Twelve of these pieces form the top foam layer of a trampoline's pad, 600,000 a year. The layer cushions falls onto the springs and the steel ring. Radii are from the trampoline's centre.

- Six net poles, 32 mm in diameter, stand 60 degrees apart at 2,109 mm radius and pass upright through the layer.
- All twelve must be the same piece, and must go in without being threaded over a pole.
- The foam layer below has its joints 15 degrees to either side of each pole, and every 30 degrees from there. Joints must not coincide.
- There is 10 mm of height under the cover. At the bottom of that height the cover is open from 1,748 to 2,175 mm. It rounds inward from there to a flat top, with radii of 60 mm inside and 50 mm outside.
- Springs and ring lie between 1,859 and 2,139 mm.
- Damp and outdoors.

Twelve like pieces over a full circle are 30 degrees each. If the joints fall on the poles and midway between them, they lie 15 degrees from those below.

Each piece then touches a pole at one end only, and has half of a 32.5 mm hole in that end. Two pieces close round the pole from both sides. The foam is flat and the same on both faces, so turning a piece over makes the opposite hand, and one die serves all twelve.

The sheet is 10 mm closed-cell foam, which fills the height and doesn't take up water. Its edges are square, so its top corners set the limits: 1,781 mm inside and 2,145 mm outside, where the cover's flat top ends. That still covers the ring, by about 5 mm at its widest. Outside the pole 19 mm of foam is left, the narrowest place in the piece.

The model, in CadQuery:

```python
"""Upper ply."""

from math import acos, cos, degrees, radians, sin, sqrt
import cadquery as cq

BAYS = 6
BAY = 360 / BAYS
ARC = BAY / 2
RING_R, BOX_Z = 2109, 850  # to the middle of a connector
RING_D = 42
RING_WALL = 1.5
BOX = 48
BOX_WALL = 2.7
BOX_UNDER = BOX_Z - BOX / 2
RING_Z = BOX_UNDER + BOX_WALL + RING_D / 2  # the arcs lie on the floor of the boxes
SPRING_D = 25
HOLE_D, HOLE_TILT = 9, 20  # one hole a spring, tilted inward, so that the spring swings 30 degrees down and 20 up
HOLE_EDGE = cq.Location((0, 0, 0), (0, 1, 0), -HOLE_TILT) * cq.Location(
    (-HOLE_D / 2, 0, sqrt((RING_D / 2 - RING_WALL) ** 2 - HOLE_D ** 2 / 4))
)  # where the hook bears, from the tube's centre
SPRING_Z = RING_Z + HOLE_EDGE.toTuple()[0][2]
V_WIRE = 5
WEB_T = 1
BINDING_H = 4
BED_Z = SPRING_Z + WEB_T + (V_WIRE + BINDING_H) / 2
CLOTH = 0.5
PLY = 10
PLY_HOLE_D = 32.5
LINER_Z = SPRING_Z + SPRING_D / 2
PAD_TOP = LINER_Z + CLOTH + 2 * PLY
PAD_IN_R, PAD_OUT_R, PAD_IN_Z, SKIRT_Z = 1735, 2200, BED_Z + 6, 790
PAD_IN_ROUND = 60
PAD_OUT_ROUND = 50
SKIRT_SLOPE = 85


def rise(angle, radius):
    """How far a bend carries a centre line sideways."""
    return radius * (1 - cos(radians(angle)))


def run(angle, radius):
    """How far a bend carries a centre line forward."""
    return radius * sin(radians(angle))


PAD_RISE = degrees(acos(1 - (PAD_TOP - PAD_IN_Z) / PAD_IN_ROUND))
SKIRT = (PAD_TOP - SKIRT_Z - rise(SKIRT_SLOPE, PAD_OUT_ROUND)) / sin(radians(SKIRT_SLOPE))
FLAT_IN_R = PAD_IN_R + run(PAD_RISE, PAD_IN_ROUND)
FLAT_OUT_R = PAD_OUT_R - run(SKIRT_SLOPE, PAD_OUT_ROUND) - SKIRT * cos(radians(SKIRT_SLOPE))


def pad_radii(down):
    """The inner and outer radius of the room in the cover, so far below its top."""
    return FLAT_IN_R - sqrt(down * (2 * PAD_IN_ROUND - down)), FLAT_OUT_R + sqrt(down * (2 * PAD_OUT_ROUND - down))


UPPER_PLY_R = pad_radii(0)


def pad_sector(r0, r1, angle, thickness, hole):
    sector = (
        cq.Workplane("XZ")
        .polyline([(r0, 0), (r1, 0), (r1, thickness), (r0, thickness)])
        .close()
        .revolve(angle, (0, 0, 0), (0, 1, 0))
    )
    return sector.cut(cq.Workplane("XY").center(RING_R, 0).circle(hole / 2).extrude(thickness))


result = pad_sector(*UPPER_PLY_R, ARC, PLY, PLY_HOLE_D)
```
